Users of a hot plate lay silicon wafers on it with tweezers. Four loose pins guide each wafer to the middle.

- Datum: the platen's top face and centre. The wafer's underside lies 0.1 mm above it.
- Wafers are 100 x 0.525 mm or 150 x 0.675 mm, and weigh 27 g at most. Users lay a wafer's flat between two pins.
- The aluminium platen has holes 3 mm across and 6 mm deep, four for each wafer size at 90° to each other, on radii of 55.5 and 80.5 mm.
- Wafers must end up within 2 mm of the centre, also at 230 °C, when the outer holes have moved out by 80.5 x 0.0000236 x 210 = 0.4 mm.
- Gloved users move the pins between the hole sets, or take them out for flat carriers. No tools.
- The closed lid is 23.5 mm above the platen.
- The platen reaches 260 °C. Nothing may shed metal onto a wafer or react with PGMEA.
- 2,000 pins a year.

Alumina touches the wafer without leaving metal on it, and 260 °C does not trouble it. The pin is pressed along its axis and fired, so it is a plain round shape with no undercut.

Its head is 10 mm across, which puts its side 0.5 mm from the rim of either wafer. The lowest 1 mm is straight. The thicker wafer's top lies at 0.775 mm, so the rim always meets this straight part. Above it a cone narrows by 4 mm a side over 7 mm, and a wafer set down off centre slides in.

With its flat between two pins and 0.05 mm of play at the stem, a wafer can shift by 0.55 / cos 45° = 0.8 mm cold, and (0.55 + 0.4) / cos 45° = 1.3 mm at 230 °C.

The stem is 2.9 mm across in a 3 mm hole. That play takes up the spread in firing shrinkage and lets the pin lift out by hand. At 5 mm long it stays off the hole's bottom, so the head sits flat on the platen.

CAD program (build123d, mm):

```python
"""Guide pin, drawn about its own axis; z = 0 is the platen's top face."""

from build123d import *

UP = (Align.CENTER, Align.CENTER, Align.MIN)
DOWN = (Align.CENTER, Align.CENTER, Align.MAX)
GUIDE_D = 10
GUIDE_H = 8
GUIDE_HOLE = 3
GUIDE_DEPTH = 6

with BuildPart() as pin:
    Cylinder(GUIDE_HOLE / 2 - 0.05, GUIDE_DEPTH - 1, align=DOWN)
    Cylinder(GUIDE_D / 2, 1, align=UP)
    with Locations((0, 0, 1)):  # the cone leads the wafer in
        Cone(GUIDE_D / 2, 1, GUIDE_H - 1, align=UP)
    fillet(pin.edges().sort_by(Axis.Z)[-1], 1)

result = pin.part
```
